- Body of a right-angle linear actuator. Datum: screw axis, under the motor axis; x right, y rearward, z up; mm.
- Worm wheel: 33.6 x 10, about y, at the datum.
- Motor: 42 diameter, axis x at z 19, face x −19.5, pilot 13, two M3 screws at radius 12.5, on a line 18° off y that rises rearward.
- Motor cover: bore 51, mouth x −23.5.
- Bearing: 30 x 14, y 10 to 24. Rear mount: face y 27.15, on a gasket against y 26; ST3.5 screws at x, z ±13.2.
- Tube: R15 about the axis, R8 about z 21, end y −29.2; ST2.9 screws x ±6.4, z 18.5. Plug sleeve 20.
- Limit-switch rail, in the tube: tongue 7 wide, with a socket 5 wide under it, into the front wall to y −25.6, z 21.3 to 25.4. Its lead, with a 3.8 x 2.5 plug, enters the socket from the gear room and passes through the left wall to the motor.
- Side plate: x 17.2; ST2.9 screws (y, z): −13, 24.5; 19.4, 24.4; −22, −15.5; 9.3, −15.5.
- Lead: down through the top at y −14; retainer seat z 39, screw x −0.2, y −22.7.
- 3,000 N push passes from bearing to mount; pull 500 N; up to 3,000 N between plug and bearing if a limit switch fails; screw torque 2.7 N m.
- IP54. 30,000 a year.

The push bypasses this body, so in normal work it needs stiffness more than strength: PA6-GF30, moulded, with walls of about 3 mm. The mould opens along the motor's axis, which forms the gear room from one side and the motor's seat from the other. Slides form the tube socket, the rear bores and the cable outlet.

A moulded seat has draft, so the 30 mm bearing seat is bored afterwards to H7. Ahead of it a shoulder of about 2.7 mm with a 24 mm hole holds the bearing against a pull.

The socket reaches to y −54 and so takes in 25 mm of tube. Ribs inside it take up the clearance that draft leaves, and its mouth has room for an O-ring. The tube screws are driven from behind, through two 6.2 mm access holes that the rear mount covers. Three screw bosses and the bearing block are cored, to keep lumps out of the moulding. A trough above the gears leads the supply cores to the motor.

The part in build123d (millimetres):

```python
"""Gear housing."""

import collections
import functools
import math
from build123d import *

DRAFT = 0.7  # degrees, on moulded walls
SLOPE = math.tan(math.radians(DRAFT))
FRONT_AT, STEP_AT, SOCKET_AT = 28, 30, 54
REAR = 26
LEFT, RIM = -19.5, 17.2
BOTTOM, STEP, TOP, RIDGE = -21.5, 31, 30, 34.7
WALL, FRONT_WALL = 3, 3.2
RIDGE_HALF, ROOF_FROM = 7.8, 7.8
SOCKET_R, SOCKET_ROUND, SOCKET_EDGE = 19, 2.5, 1.6
GRIP_WIDTH, GRIP_LOW, GRIP_HIGH = 3, (10, 170, 230, 310), (30, 90, 150)  # ribs that hold the tube in its socket: degrees round its two arcs
CORING_D, CORING_AT, CORING_Z = 2.6, 37, 31.6
REAR_ROUND, HEEL_ROUND, EDGE_ROUND = 8, 4, 2
COLLAR_R, COLLAR_FROM, COLLAR_BLEND, COLLAR_DROP, SEAM, SEAM_BAND = 27, -7, 7, 5.5, -23, 1.5
SPIGOT_R, SPIGOT_SEAT_R, SPIGOT_BORE_R, SPIGOT_STEP, SPIGOT_END = 25.3, 24.3, 23, -25, -29
BLOCK_Y, BLOCK_TOP, BLOCK_CORING = 7.5, 17.2, (-19.4, -17.4)  # bearing block
SHOULDER_D, ACCESS_D = 24, 6.2
TROUGH_TOP, TROUGH_END, TROUGH_R, RAIL_WAY_TURN, SUPPLY_WAY_TURN = 33, 11, 20.6, 12, 42  # wire ways past the gears
WHEEL_RELIEF = 0.8  # in the left wall
PLATE_SCREWS = [(-13, 24.5), (19.4, 24.4), (-22, -15.5), (9.3, -15.5)]  # (y, z)
MOUNT_SCREW_PITCH = 26.4
PILOT_SMALL = 2.3
PILOT_LARGE = 2.8
CLEAR_SMALL = 3.2
BOSS_R = 3
TUBE_R, TUBE_TOP, TUBE_RIDGE_R = 15, 29, 8
PORT_X, PORT_Z = 6.4, 18.5
WINDOW_Z, WINDOW = 23.4, (7.6, 5)  # for the rail's tongue and its socket
TUBE_RING_GAP = 1.2
TUBE_RING_SEAT = 2.8
SLEEVE_D = 20
BEARING_D = 30
BEARING_Y = 10
CENTRES = 19
WHEEL_WIDTH = 10
MOTOR_PILOT = 13
MOTOR_SCREW_R, MOTOR_SCREW_TURN = 12.5, 162
Connector = collections.namedtuple("Connector", "ways pitch half tail back mouth height contact wire")
SUPPLY = Connector(2, 2, 4, -3.4, -2.8, 4.2, 2, 1.15, 1.5)  # Molex Pico-Lock 2.0
CABLE_Y = -14
CORE_D = SUPPLY.wire
PEDESTAL_TOP, OUTLET_X = 39, (-6.4, 6)
RETAINER_R = 5
RETAINER_WALL = 1.4
RETAINER_FRONT = -26.5
RETAINER_SCREW_Y = -22.7
BUNG_X, BUNG_DEPTH, BUNG_SQUEEZE = -5.5, 2.8, 0.25  # the grommet's bung in the pedestal
CORE_APART = 0.8
DOWN = (Align.CENTER, Align.CENTER, Align.MAX)
UP = (Align.CENTER, Align.CENTER, Align.MIN)


def egg(grow=0.0):
    """The tube's outline, grown all round."""
    big, small, rise = TUBE_R + grow, TUBE_RIDGE_R + grow, TUBE_TOP - TUBE_RIDGE_R
    s = (big - small) / rise
    c = math.sqrt(1 - s * s)
    with BuildSketch() as outline:
        with BuildLine():
            ThreePointArc((-big * c, big * s), (0, -big), (big * c, big * s))
            Line((big * c, big * s), (small * c, rise + small * s))
            ThreePointArc((small * c, rise + small * s), (0, rise + small), (-small * c, rise + small * s))
            Line((-small * c, rise + small * s), (-big * c, big * s))
        make_face()
    return outline.sketch


def patch(u0, u1, v0, v1, radius=0.0):
    """A rectangle by its sides."""
    with BuildSketch() as area:
        with Locations(((u0 + u1) / 2, (v0 + v1) / 2)):
            if radius:
                RectangleRounded(u1 - u0, v1 - v0, radius)
            else:
                Rectangle(u1 - u0, v1 - v0)
    return area.sketch


def half_section(*points):
    """(r, z) points of a turned shape, in the plane XZ."""
    with BuildSketch(Plane.XZ) as section:
        Polygon(*points, align=None)
    return section.sketch


def socket_flank():
    """Where the socket's flank leaves its round bottom."""
    angle = math.atan2(RIDGE, RIDGE_HALF) - math.acos(SOCKET_R / math.hypot(RIDGE, RIDGE_HALF))
    return SOCKET_R * math.cos(angle), SOCKET_R * math.sin(angle)


def ring_seat():
    """Room for a tube O-ring, from a mouth at z = 0 inward along +Z, with its lead-in."""
    with BuildPart() as seat:
        extrude(egg(TUBE_RING_GAP), TUBE_RING_SEAT)
        extrude(egg(TUBE_RING_GAP + 0.15), 0.5, taper=20)
    return seat.part


def grommet_bung(shrink=0.0):
    """Where the grommet enters the pedestal, in (x, y) from the cable's axis."""
    return patch(BUNG_X + shrink, OUTLET_X[1] - RETAINER_WALL - 0.1 - shrink, 0.1 + shrink - GROMMET_R, GROMMET_R - 0.1 - shrink, 1.8 - shrink)


PORTS = [(-PORT_X, PORT_Z), (PORT_X, PORT_Z)]
MOUNT_SCREWS = [(i * MOUNT_SCREW_PITCH / 2, k * MOUNT_SCREW_PITCH / 2) for i in (-1, 1) for k in (-1, 1)]
ACROSS_MOTOR = Plane((LEFT, 0, CENTRES), x_dir=(0, -1, 0), z_dir=(-1, 0, 0))  # the motor's seat
ACROSS_REAR = Plane.XZ.offset(-REAR)
ACROSS_FRONT = Plane.XZ.offset(FRONT_AT)
RETAINER_SCREW_X = sum(OUTLET_X) / 2
GROMMET_R = RETAINER_R - RETAINER_WALL


@functools.cache
def housing_skin():
    foot_x, foot_z = socket_flank()
    with BuildPart() as head:  # roofed part, over the wheel
        with BuildSketch(ACROSS_REAR) as roof:
            Polygon((LEFT + 2, 0), (RIM, 0), (RIM, TOP), (ROOF_FROM, RIDGE), (LEFT + 2, RIDGE), align=None)
            fillet(roof.vertices().group_by(Axis.Y)[-1].sort_by(Axis.X)[-1], REAR_ROUND + 0.5)
        extrude(amount=REAR + FRONT_AT)
        fillet([e for e in head.faces().sort_by(Axis.Y)[-1].edges() if e.center().Z > TOP], REAR_ROUND)
        with BuildSketch(Plane.XZ) as flank:  # the socket's left flank runs on into the collar; behind it, roof and collar meet
            Polygon((LEFT, 0), (-foot_x, 0), (-foot_x, foot_z), (-RIDGE_HALF, RIDGE), (0, RIDGE), (0, RIDGE + 1), (LEFT, RIDGE + 1), align=None)
            fillet(flank.vertices().sort_by_distance((-RIDGE_HALF, RIDGE))[0], SOCKET_ROUND)
        extrude(amount=FRONT_AT, mode=Mode.SUBTRACT)
    with BuildPart() as body:
        with BuildSketch(ACROSS_REAR):
            Polygon((LEFT, BOTTOM - LEFT * SLOPE), (0, BOTTOM), (RIM, BOTTOM + RIM * SLOPE), (RIM, 1), (0, 1), (0, STEP), (LEFT, STEP + LEFT * SLOPE), align=None)
        extrude(amount=REAR + FRONT_AT)
        rear = body.faces().sort_by(Axis.Y)[-1].edges().sort_by(Axis.Z)
        fillet(rear[-1], REAR_ROUND)
        fillet(rear[:2], HEEL_ROUND)
        add(head.part)
        with BuildSketch():  # draft on the front wall
            Polygon((LEFT, REAR), (LEFT, -FRONT_AT - LEFT * SLOPE), (0, -FRONT_AT), (RIM, -FRONT_AT + RIM * SLOPE), (RIM, REAR), align=None)
        extrude(amount=2 * RIDGE, both=True, mode=Mode.INTERSECT)
        with BuildSketch(Plane.YZ) as nose:  # round lower front edge
            add(patch(-FRONT_AT - 0.05, REAR + 1, BOTTOM - 0.05, 2 * RIDGE))
            fillet(nose.vertices().group_by(Axis.X)[0].sort_by(Axis.Y)[0], EDGE_ROUND + 1)
        extrude(amount=RIDGE, both=True, mode=Mode.INTERSECT)
        extrude(Plane.YZ * patch(-STEP_AT, 1 - FRONT_AT, 0, STEP), LEFT, taper=DRAFT)  # step in front of the collar
    with BuildPart() as collar:  # carries the motor cover, and slopes down to the roof
        back, band = LEFT - COLLAR_FROM, LEFT - SEAM - SEAM_BAND
        revolve(half_section((0, back - 1), (COLLAR_R - COLLAR_DROP, back), (COLLAR_R + 0.1, back + COLLAR_BLEND), (COLLAR_R, band), (COLLAR_R - 0.4, band),
                             (COLLAR_R - 0.4, LEFT - SEAM), (SPIGOT_R, LEFT - SEAM), (SPIGOT_R, LEFT - SPIGOT_STEP),
                             (SPIGOT_SEAT_R, LEFT - SPIGOT_STEP), (SPIGOT_SEAT_R, LEFT - SPIGOT_END - 0.5), (SPIGOT_SEAT_R - 0.3, LEFT - SPIGOT_END),
                             (0, LEFT - SPIGOT_END)), Axis.Z)
        fillet(collar.edges().filter_by(GeomType.CIRCLE).sort_by(SortBy.RADIUS)[-1], 3)
        with BuildSketch(Plane.XZ):  # flat for the rear mount
            Polygon((-REAR, -2), (-COLLAR_R - 1, -1.8), (-COLLAR_R - 1, back - 2), (-REAR, back - 2), align=None)
        extrude(amount=COLLAR_R + 1, both=True, mode=Mode.SUBTRACT)
    with BuildPart() as socket:
        with BuildSketch(ACROSS_FRONT.offset(-0.4)) as section:
            with BuildLine():
                Polyline((foot_x, foot_z), (RIDGE_HALF, RIDGE), (-RIDGE_HALF, RIDGE), (-foot_x, foot_z))
                ThreePointArc((-foot_x, foot_z), (0, -SOCKET_R), (foot_x, foot_z))
            make_face()
            fillet(section.vertices().group_by(Axis.Y)[-1], SOCKET_ROUND)
        extrude(amount=SOCKET_AT - FRONT_AT + 0.4)
        fillet(socket.faces().sort_by(Axis.Y)[0].edges(), SOCKET_EDGE)
        extrude(patch(RIM, SOCKET_R + 1, 0.1 - FRONT_AT, 0), RIDGE, both=True, mode=Mode.SUBTRACT)  # clears the side plate
    with BuildPart() as skin:
        add([body.part, socket.part, ACROSS_MOTOR * collar.part])
        with BuildSketch(Plane.XY.offset(RIDGE - 1)):  # pedestal of the cable outlet
            add(patch(OUTLET_X[0] - 0.2, OUTLET_X[1] + 0.4, RETAINER_FRONT - 0.3, CABLE_Y + RETAINER_R + 0.2, 1))
        extrude(amount=PEDESTAL_TOP - RIDGE + 1, taper=1)
        for way in (-1, 1):  # a cored hole in each flank of the socket
            with Locations(Plane((way * 2 * WALL, -CORING_AT, CORING_Z), z_dir=(way, 0, 0))):
                Cone(CORING_D / 2 - 0.1, CORING_D / 2, 2 * WALL, align=UP, mode=Mode.SUBTRACT)
    return skin.part


@functools.cache
def gear_room():
    deep = RIM - LEFT - WALL
    with BuildPart() as room:
        with BuildSketch(Plane.YZ.offset(RIM)):
            add(patch(FRONT_WALL - FRONT_AT, REAR - WALL, BOTTOM + FRONT_WALL, TOP - WALL, 1.5))
            add(patch(BLOCK_Y, REAR + 5, BOTTOM - 5, BLOCK_TOP, 1.5), mode=Mode.SUBTRACT)
            (y1, z1), (y2, z2), (y3, z3), (y4, z4) = PLATE_SCREWS
            add(patch(FRONT_WALL - FRONT_AT, y1 - BOSS_R, 0, TOP - 1.4, 1.2))
            add(patch(y1 - BOSS_R, y1 + BOSS_R, z1 - BOSS_R, TOP + 5, BOSS_R - 0.1), mode=Mode.SUBTRACT)
            add(patch(y2 - BOSS_R, REAR + 5, z2 - BOSS_R, TOP + 5, BOSS_R), mode=Mode.SUBTRACT)
            add(patch(-FRONT_AT - 5, y3 + BOSS_R, BOTTOM - 5, z3 + BOSS_R, BOSS_R), mode=Mode.SUBTRACT)
            add(patch(y4 - BOSS_R, REAR + 5, BOTTOM - 5, z4 + BOSS_R, BOSS_R), mode=Mode.SUBTRACT)
        extrude(amount=-deep, taper=DRAFT)
        extrude(Plane.YZ.offset(LEFT + WALL) * patch(-WHEEL_WIDTH / 2 - 1.5, WHEEL_WIDTH / 2 + 1.5, -8.5, 8.5, 1.5), -WHEEL_RELIEF, taper=30)
        with BuildSketch(Plane.YZ.offset(RIM)):
            with Locations(*PLATE_SCREWS):
                Circle(PILOT_SMALL / 2)
        extrude(amount=-8.5)
    return room.part


@functools.cache
def left_corings():  # take the lumps out of the screw bosses and the bearing block
    with BuildPart() as corings:
        with BuildSketch(Plane.YZ.offset(LEFT)):
            for (y, z), (dy, dz), d in zip(PLATE_SCREWS, ((0, 0.8), (0.1, 1), (-0.6, -0.6)), (3.6, 4.4, 4.6)):
                with Locations((y + dy, z + dz)):
                    Circle(d / 2)
        extrude(amount=RIM - LEFT - 10.5, taper=DRAFT)
        with BuildSketch(Plane.YZ.offset(LEFT)):
            add(patch(BEARING_Y, REAR - WALL, -16, -9, 1))
            add(patch(BEARING_Y, 19, 6.5, 15.5, 1))
        extrude(amount=2.5, taper=2)
    return corings.part


@functools.cache
def motor_room():
    mouth, pocket, trough = LEFT - SPIGOT_END, LEFT - COLLAR_FROM + WALL, LEFT - TROUGH_END
    bore_r, floor, ceiling = SPIGOT_BORE_R - mouth * SLOPE, TOP - CENTRES - 0.4, TROUGH_TOP - CENTRES
    slope_r = COLLAR_R - COLLAR_DROP - 1.2  # under the collar's slope
    with BuildPart() as trough_room:
        with BuildSketch(Plane.YZ):
            Polygon((floor, 0), (floor - trough * SLOPE, trough), (floor + 1.6, trough), (ceiling - 0.3, trough + 4.5), (ceiling, pocket), (ceiling, 0), align=None)
        extrude(amount=COLLAR_R, both=True)
        revolve(half_section((0, trough), (bore_r + trough * SLOPE, trough), (bore_r, 0), (0, 0)), Axis.Z, mode=Mode.INTERSECT)
        # Its front keeps a wall to the pockets under the cable retainer, and to the foot of the collar's slope
        revolve(half_section((COLLAR_R, trough), (TROUGH_R + trough * SLOPE, trough), (TROUGH_R, 0), (COLLAR_R, 0)), Axis.Z, 90, mode=Mode.SUBTRACT)
    with BuildPart() as room:
        corner = pocket + bore_r - slope_r
        revolve(half_section((0, pocket), (slope_r, pocket), (bore_r + corner * SLOPE, corner), (SPIGOT_BORE_R, mouth), (0, mouth)), Axis.Z)
        with BuildSketch(Plane.YZ):  # the motor's seat, and the wire pocket over it
            Polygon((-COLLAR_R, mouth), (-COLLAR_R, 0), (floor, 0), (floor - pocket * SLOPE, pocket), (COLLAR_R, pocket), (COLLAR_R, mouth), align=None)
        extrude(amount=COLLAR_R, both=True, mode=Mode.INTERSECT)
        with BuildSketch(Plane.XY.offset(pocket)):  # two ribs clip the supply cores to the bore while the motor goes in
            with Locations(Rot(0, 0, SUPPLY_WAY_TURN)):
                with Locations(*[(SPIGOT_BORE_R, side * (CORE_APART + CORE_D / 2 + 0.65)) for side in (-1, 1)]):
                    Rectangle(3.6, 1.5)
        extrude(amount=mouth - pocket - 1, taper=0.5, mode=Mode.SUBTRACT)
        add(trough_room.part)
        with BuildSketch():
            Circle((MOTOR_PILOT + 0.05) / 2)
            with PolarLocations(MOTOR_SCREW_R, 2, MOTOR_SCREW_TURN):
                Circle(1.7)
            with PolarLocations(bore_r - 1.8, 1, RAIL_WAY_TURN):  # way for the rail's lead and its plug
                RectangleRounded(3.2, 5.6, 0.8)
        extrude(amount=-WALL)
    return ACROSS_MOTOR * room.part


@functools.cache
def socket_bore():
    deep, mouth = SOCKET_AT - FRONT_AT, Plane.XZ.offset(SOCKET_AT)
    with BuildSketch() as ribs:
        for z, r, turns in ((0, TUBE_R, GRIP_LOW), (TUBE_TOP - TUBE_RIDGE_R, TUBE_RIDGE_R, GRIP_HIGH)):
            with Locations(*[Pos(0, z) * Rot(0, 0, turn) * Pos(r, 0) for turn in turns]):
                Rectangle(3, GRIP_WIDTH)
        add(egg(), mode=Mode.SUBTRACT)
    with BuildPart() as bore:
        extrude(mouth * egg(0.2 + deep * SLOPE), -deep, taper=DRAFT)
        with BuildSketch(mouth):  # relief under the socket's thick shoulders
            add(egg(TUBE_RING_GAP - 0.02))
            add(patch(-TUBE_R, TUBE_R, TUBE_TOP - TUBE_RIDGE_R / 2, RIDGE), mode=Mode.INTERSECT)
        extrude(amount=-deep, taper=0.5)
        extrude(mouth * ribs.sketch, -deep, mode=Mode.SUBTRACT)
        extrude(mouth.offset(-TUBE_RING_SEAT) * egg(0.35), -1.2, taper=20)  # lead-in
        add(mouth * Rot(0, 180, 0) * ring_seat())
        with BuildSketch(ACROSS_FRONT):
            Circle((SLEEVE_D + 0.1) / 2)
            with Locations(*PORTS):
                Circle(CLEAR_SMALL / 2)
            with Locations((0, WINDOW_Z)):
                RectangleRounded(*WINDOW, 0.6)
        extrude(amount=-FRONT_WALL - 0.6)
    return bore.part


@functools.cache
def rear_bores():
    deep, r = REAR - BEARING_Y, BEARING_D / 2
    with BuildPart() as bores:
        revolve(half_section((0, 0), (r + 0.5, 0), (r, 0.6), (r, deep), (SHOULDER_D / 2, deep), (SHOULDER_D / 2 - 0.1, REAR - BLOCK_Y + 0.6),
                             (0, REAR - BLOCK_Y + 0.6)), Axis.Z)
        with Locations(*PORTS):
            Cone(ACCESS_D / 2, ACCESS_D / 2 - 0.2, REAR - BLOCK_Y + 0.6, align=UP)
        with Locations(*MOUNT_SCREWS):
            Cylinder(PILOT_LARGE / 2, 14.3, align=UP)
        with BuildSketch():  # coring round the bearing
            add(patch(LEFT + 2.5, -1, *BLOCK_CORING, 0.9))
            add(patch(1, 7, *BLOCK_CORING, 0.9))
            add(patch(LEFT + 1.5, LEFT + 3.7, -8, -5, 1))
        extrude(amount=REAR - BLOCK_Y - 0.5, taper=DRAFT)
        extrude(patch(8.5, RIM - 2.5, *BLOCK_CORING, 0.9), deep - 2, taper=DRAFT)
        extrude(patch(LEFT + 1.8, LEFT + 4, 6.5, 10.5, 1), 5, taper=DRAFT)
    return ACROSS_REAR * bores.part


@functools.cache
def outlet_bores():
    with BuildPart() as bores:
        with BuildSketch(Plane.XY.offset(PEDESTAL_TOP)):
            add(patch(-4.4, 3.6, CABLE_Y - 2.4, CABLE_Y + 2.4, 1))
        extrude(amount=TROUGH_TOP - 1 - PEDESTAL_TOP, taper=1)
        extrude(Pos(0, CABLE_Y, PEDESTAL_TOP) * grommet_bung(BUNG_SQUEEZE), -BUNG_DEPTH - 0.2)
        with Locations((RETAINER_SCREW_X, RETAINER_SCREW_Y, PEDESTAL_TOP)):
            Cylinder(PILOT_SMALL / 2, 8, align=DOWN)
        with BuildSketch(Plane.XY.offset(PEDESTAL_TOP)):  # coring under the retainer's flange
            add(patch(OUTLET_X[0] + 1.1, OUTLET_X[1] - 0.9, RETAINER_FRONT + 1, CABLE_Y - 5.5, 0.6))
            with Locations((RETAINER_SCREW_X, RETAINER_SCREW_Y)):
                Circle(2.5, mode=Mode.SUBTRACT)
                Rectangle(2.6, 10, mode=Mode.SUBTRACT)
        extrude(amount=TOP - PEDESTAL_TOP, taper=DRAFT)
    return bores.part


with BuildPart() as housing:
    add(housing_skin())
    for hollow in (gear_room, motor_room, left_corings, socket_bore, rear_bores, outlet_bores):
        add(hollow(), mode=Mode.SUBTRACT)

result = housing.part
```
